Driving a rubber track with 72 mm pitch, this toothed wheel passes on up to 350 Nm at about 117 rpm, in sand, stones and wet soil. The track's inner face wraps at radius 105 and its steel cords at 114.6; the carcass is 18 mm thick, with windows 40 mm long and 23 mm wide for the teeth. It is centred on a 60 mm hub spigot and held by five M12 screws on a 96 mm circle, and it must come off without disturbing the hub. Each machine has two, which makes 600 a year plus spares.

The cord line's circumference is 2π × 114.6 = 720 mm, which gives ten teeth at 72 mm pitch.

Strength is no issue. At 350 Nm one tooth takes 3.05 kN about 10 mm above its root, and a root of 28 × 19 mm sees only 12 MPa. Grit wears it out, so I use 450 HB wear steel. Laser cutting gives the whole profile with no gear cutting, and the flat wheel unbolts as a wear part.

Plate of 19.05 mm leaves 2 mm each side in the 23 mm window. The teeth are about 28 mm wide where they enter the 40 mm window and narrow toward the tips, so dirt and a stretched track don't jam them. Tips at radius 122 stay 1 mm inside the carcass.

The bore is 60.3 mm. Five 38 mm holes between the screws take out 0.85 kg.

The model, in CadQuery:

```python
"""Sprocket."""

import cadquery as cq

THICK = 19.05
CLEAR = {6: 6.6, 8: 9, 10: 11, 12: 13.5, 16: 16.5}
TEETH = 10
WHEEL_R = 105
HUB_PCD = 96
HUB_BOLTS = 5

tooth = (
    cq.Workplane("XY")
    .polyline([(100, -16), (122, -7), (122, 7), (100, 16)])
    .close()
    .extrude(THICK / 2, both=True)
    .edges("|Z")
    .edges(">X")
    .fillet(4)
)

sprocket = cq.Workplane("XY").circle(WHEEL_R).extrude(THICK / 2, both=True)
for i in range(TEETH):
    sprocket = sprocket.union(tooth.rotate((0, 0, 0), (0, 0, 1), i * 360 / TEETH))

sprocket = (
    sprocket.faces(">Z")
    .workplane(origin=(0, 0, 0))
    .hole(2 * 30.15)
    .faces(">Z")
    .workplane(origin=(0, 0, 0))
    .polarArray(HUB_PCD / 2, 0, 360, HUB_BOLTS)
    .hole(CLEAR[12])
    .faces(">Z")
    .workplane(origin=(0, 0, 0))
    .polarArray(72, 180 / HUB_BOLTS, 360, HUB_BOLTS)
    .hole(2 * 19)
)

result = sprocket
```
